We need the pinion for the swing drive of a ceiling-hung handling arm, 300 a year. It sits on a servo motor's shaft. Measured from the motor's flange face, the 35 mm shaft has a shoulder at 7 mm and ends at 79 mm, with an M8 thread in its end. Its 10 × 8 mm key lies between 25 and 75 mm and stands 3 mm proud. The pinion drives an 88-tooth spur gear of module 2.5 and 20° pressure angle, 140 mm from the motor axis, with teeth from 47 to 77 mm. The motor gives 30 N m, 60 at peak, and turns at up to 4000 rpm in both directions, in grease, three shifts a day. The room round the pinion is 76 mm across. Play in this mesh shows up at the tool, so wear matters.

A 140 mm centre distance at module 2.5 leaves 24 teeth for the pinion. Peak torque puts 60/0.030 = 2000 N on the teeth. I choose 16MnCr5, turned, broached, hobbed, case-hardened and ground, because hard flanks keep the play from growing.

The teeth run from 45 to 80 mm, so they overlap the wheel by 2 and 3 mm and small errors in height don't matter. The 65 mm tip circle leaves 5.5 mm all round in the room. A 50 mm hub fills the length back to the shaft's shoulder. It is smaller than the 53.75 mm root circle, so the hob runs out freely over it, and it still leaves 4.2 mm over the keyway.

The pinion ends 1 mm beyond the shaft. An end washer under the M8 screw therefore clamps the pinion against the shoulder and doesn't bottom on the shaft. The keyway is broached right through.

The part in FreeCAD (millimetres):

```python
"""J1 pinion."""

import math

import FreeCAD as App
import Part
from FreeCAD import Vector

Z = Vector(0, 0, 1)


def polar(r, angle):
    return r * math.cos(math.radians(angle)), r * math.sin(math.radians(angle))


def evenly(count, start=0):
    return [start + 360 * k / count for k in range(count)]


def turned(profile):
    """Revolves (radius, z) corners about z."""
    points = [Vector(r, 0, z) for r, z in profile]
    return Part.Face(Part.makePolygon(points + points[:1])).revolve(Vector(), Z, 360)


def steps(outer, inner, edge=0.5):
    """The profile of a turned piece from (diameter, from, to) lengths outside and inside, with both ends chamfered."""
    out = [(d / 2, z) for d, z0, z1 in outer for z in (z0, z1)]
    bore = [(d / 2, z) for d, z0, z1 in inner for z in (z0, z1)]

    def broken(p, way):
        (r0, z0), (r1, z1) = p[0], p[-1]
        return [(r0 - way * edge, z0), (r0, z0 + edge), *p[1:-1], (r1, z1 - edge), (r1 - way * edge, z1)]

    return broken(out, 1) + broken(bore, -1)[::-1]


KEY_W, KEY_H, KEY_SEAT = 10, 8, 5  # DIN 6885 A; seat: its depth in the shaft
MOTOR_SHAFT = 35


def keyway_to(d):
    return d / 2 - KEY_SEAT + KEY_H + 0.3


def keyway(d, z0, z1):
    return Part.makeBox(keyway_to(d), KEY_W, z1 - z0, Vector(0, -KEY_W / 2, z0))


BACKLASH = 0.1


def half_tooth(module, teeth, r, backlash=BACKLASH):
    """Half the angle that an involute tooth spans at radius r, in radians."""
    pitch, involute = module * teeth / 2, lambda a: math.tan(a) - a
    base = pitch * math.cos(math.radians(20))
    return (math.pi * module / 2 - backlash) / (2 * pitch) + involute(math.radians(20)) - involute(math.acos(min(base / r, 1)))


def tip_d(module, teeth):
    return module * (teeth + 2)


def cut_teeth(blank, module, teeth, z0, z1):
    """Cuts the gaps; a tooth stands on +x."""
    root, tip = module * (teeth / 2 - 1.25), tip_d(module, teeth) / 2 + 0.2
    start = max(root + 0.3 * module, module * teeth / 2 * math.cos(math.radians(20)))

    def edge(r, hand):
        x, y = polar(r, hand * math.degrees(math.pi / teeth - half_tooth(module, teeth, r)))
        return Vector(x, y, z0)

    def foot(hand):
        return Vector(root, hand * (abs(edge(start, 1).y) - 0.2 * module), z0)

    def flank(hand):
        return Part.Arc(edge(start, hand), edge((start + tip) / 2, hand), edge(tip, hand)).toShape()

    gap = Part.Face(Part.Wire([
        Part.makeLine(foot(-1), foot(1)),
        Part.makeLine(foot(1), edge(start, 1)),
        flank(1),
        Part.makeLine(edge(tip, 1), edge(tip, -1)),
        flank(-1),
        Part.makeLine(edge(start, -1), foot(-1)),
    ])).extrude(Vector(0, 0, z1 - z0))
    return blank.cut([gap.rotated(Vector(), Z, a) for a in evenly(teeth, 180 / teeth)])


MODULE, TEETH = 2.5, 24

piece = turned(steps([(50, 7, 45), (tip_d(MODULE, TEETH), 45, 80)], [(MOTOR_SHAFT, 7, 80)]))
piece.rotate(Vector(), Z, 180 / TEETH)  # the seam lies in a tooth gap and in the keyway
piece = cut_teeth(piece, MODULE, TEETH, 45, 80)
piece = piece.cut(keyway(MOTOR_SHAFT, 7, 80))

result = piece.removeSplitter()
Part.show(result)
```
